This piece slides on a rail head and meets a cart's wheel at the end of a test track. The head is 43 mm wide. The wheel is 300 mm in diameter and carries about 12 kN when the cart is loaded and 6 kN when it is empty; its flange runs beside the head with 6 mm of play, which can close to nothing.

Behind the piece sits a spring 40 mm across, on an axis 21 mm above the rail. It peaks at about 10 kN after 30 mm of stroke with a loaded cart, and at 6.5 kN with an empty one. An M12 bolt on the same axis comes through the spring, reaches 22 mm into your piece and has to hold it. The lower edge of the cart's skin passes over your piece, 50 mm above the rail. The wheel must not climb over, and the piece must not tip. Yearly need: 120, for indoor use.

Height decides whether the wheel stops or climbs. A 300 mm wheel meets a 40 mm edge 102 mm ahead of its axle and 110 mm below it. Lifting 12 kN over that edge takes 12 × 102 / 110 = 11 kN, more than the spring's 10 kN. But the wheel also presses the chock on the rail, with 110 / 102 of its push. At a friction of 0.15 the push is then 1 / (1 - 0.15 × 110 / 102) = 1.19 times the spring's force. The drag shortens the stroke, so the push peaks at 10 × √1.19 = 11 kN, and no margin is left. An empty cart's wheel lifts at 6 × 102 / 110 = 5.6 kN, less than its push, which the drag raises from 6.5 to 6.5 × √1.19 = 7.1 kN. Only the cart's forward pitch can then hold the wheel down, so both cases are to be tested. A higher chock would hold better, but the cart's skin passes only 10 mm above this one.

The wheel also presses down on the front edge. Over a 50 mm length this outweighs the tipping from a push at 40 mm against a spring at 21 mm, so the chock stays flat.

It is 35 mm wide, 4 mm inside each side of the rail head, and stays clear when the flange touches the rail. I saw it from S235 flat bar. The M12 thread in its back is 26 mm deep for 22 mm of bolt, and solid steel remains behind the struck face.

The model, in CadQuery:

```python
"""Stop chock. Slides on the rail's head; x = 0 is the face that the wheel meets."""

import cadquery as cq

PITCH = {3: 0.5, 4: 0.7, 5: 0.8, 6: 1, 8: 1.25, 10: 1.5, 12: 1.75, 16: 2, 20: 2.5}  # ISO 261 coarse
TAP_DRILL = {3: 2.5, 4: 3.3, 5: 4.2, 6: 5, 8: 6.8, 10: 8.5, 12: 10.2, 16: 14, 20: 17.5}
STOP, STOP_CHOCK, STOP_AXIS = (60, 35, 40), 50, 21  # length, width and height of the fixed stop behind the spring, whose width and height the chock shares; the chock's length; height of the bolt's axis
CHOCK_TAP = 26


def tapped_hole(d, depth):
    """A blind thread below z = 0, with the drill run three pitches deeper."""
    core, drilled = TAP_DRILL[d] / 2, depth + 3 * PITCH[d]
    return (
        cq.Workplane("XZ")
        .polyline([(0, 0), (d / 2, 0), (d / 2, -depth), (core, -depth), (core, -drilled), (0, -drilled - 0.6 * core)])
        .close()
        .revolve(360, (0, 0), (0, 1))
    )


chock = (
    cq.Workplane("XY")
    .box(STOP_CHOCK, *STOP[1:], centered=(False, True, False))
    .translate((-STOP_CHOCK, 0, 0))
    .cut(
        tapped_hole(12, CHOCK_TAP)
        .rotate((0, 0, 0), (0, 1, 0), -90)
        .translate((-STOP_CHOCK, 0, STOP_AXIS))
    )
)

result = chock
```
